A robot holds a five-legged chair base by the bore of its hub while a wheel grinds the legs. The grip alone would slip round, so this part must hold one leg against turning. Heights are from the gripper's face, radii from its axis.
- Gripper: Ø125, with two M8 threads, 14 deep, 44 out and 18 to each side of the leg's line.
- Its 20 mm wide fingers stand at 60° either side of that line, out to a radius of 60.
- The hub is Ø76 and begins at height 50.
- The leg narrows evenly from 44 wide at the hub to 30 at radius 294. Its near edge is at height 68 beside the hub, 65 at radius 100 and 54 at 165.
- The work arrives straight along the axis, a degree or two out.
- Torque: 50 N m, either way, and 2.5 times that when a wheel snags.
- 40 a year; abrasive dust.

The farther out the leg is held, the smaller the force. I put the fork at a radius of 86, well outside the hub, where 50 N m becomes 581 N.

It is an angle of 8 mm S235, laser-cut and bent once. The foot takes two M8 × 20 screws, which reach 12 into their threads, and the upright is 66 wide and 80 high with a slot in its top. The plate stands across the leg, so the force acts in its plane, where it is stiff.

There the leg is 41 wide and begins at height 67, so the slot is 42 wide. Its floor is at 57, so the leg never rests on it and the hub alone sets the height. Each prong is 12 wide. The load acts about 12 above the root, so the stress is 581 × 12/192 = 36 MPa, and 91 in a snag. The last 9 mm flare by 5 at each side, which guides in a leg that arrives slightly turned.

The foot is the weak spot. The force acts 65 above its middle, and twists it with 581 × 65 = 38 N m. In 6 mm plate that would be a shear of about 51 MPa, and 127 in a snag, where S235 yields at about 136: almost no margin. So the plate is 8 mm thick. In its section of 66 × 8 the shear is about 29 MPa, and 73 in a snag.

The part in CadQuery (millimetres):

```python
"""Drive dog."""

import cadquery as cq

CLEARANCE = {3: 3.4, 4: 4.5, 5: 5.5, 6: 6.6, 8: 9, 10: 11, 12: 13.5, 16: 17.5, 20: 22}
DOG, DOG_ENDS, DOG_SCREWS = (66, 80, 8), (34, 90), [(44, -18), (44, 18)]  # width, height, thickness
DOG_SLOT, DOG_THROAT, DOG_FLARE = 42, 57, (5, 9)  # it straddles one leg, and takes the grinding torque

(width, height, thickness), (heel, back), half, (flare, lead) = DOG, DOG_ENDS, DOG_SLOT / 2, DOG_FLARE
side = [(half, DOG_THROAT), (half, height - lead), (half + flare, height)]

dog = (
    cq.Workplane("XZ")
    .moveTo(heel, 0)
    .lineTo(back - 2 * thickness, 0)
    .tangentArcPoint((back, 2 * thickness), relative=False)
    .lineTo(back, height)
    .lineTo(back - thickness, height)
    .lineTo(back - thickness, 2 * thickness)
    .tangentArcPoint((back - 2 * thickness, thickness), relative=False)
    .lineTo(heel, thickness)
    .close()
    .extrude(width / 2, both=True)
)

slot = (
    cq.Workplane("YZ", origin=(back, 0, 0))
    .polyline(side + [(-y, z) for y, z in side[::-1]])
    .close()
    .extrude(-thickness)
    .edges("|X and <Z")
    .fillet(3)
)

screws = cq.Workplane("XY").pushPoints(DOG_SCREWS).circle(CLEARANCE[8] / 2).extrude(thickness)

result = dog.cut(slot).cut(screws)
```
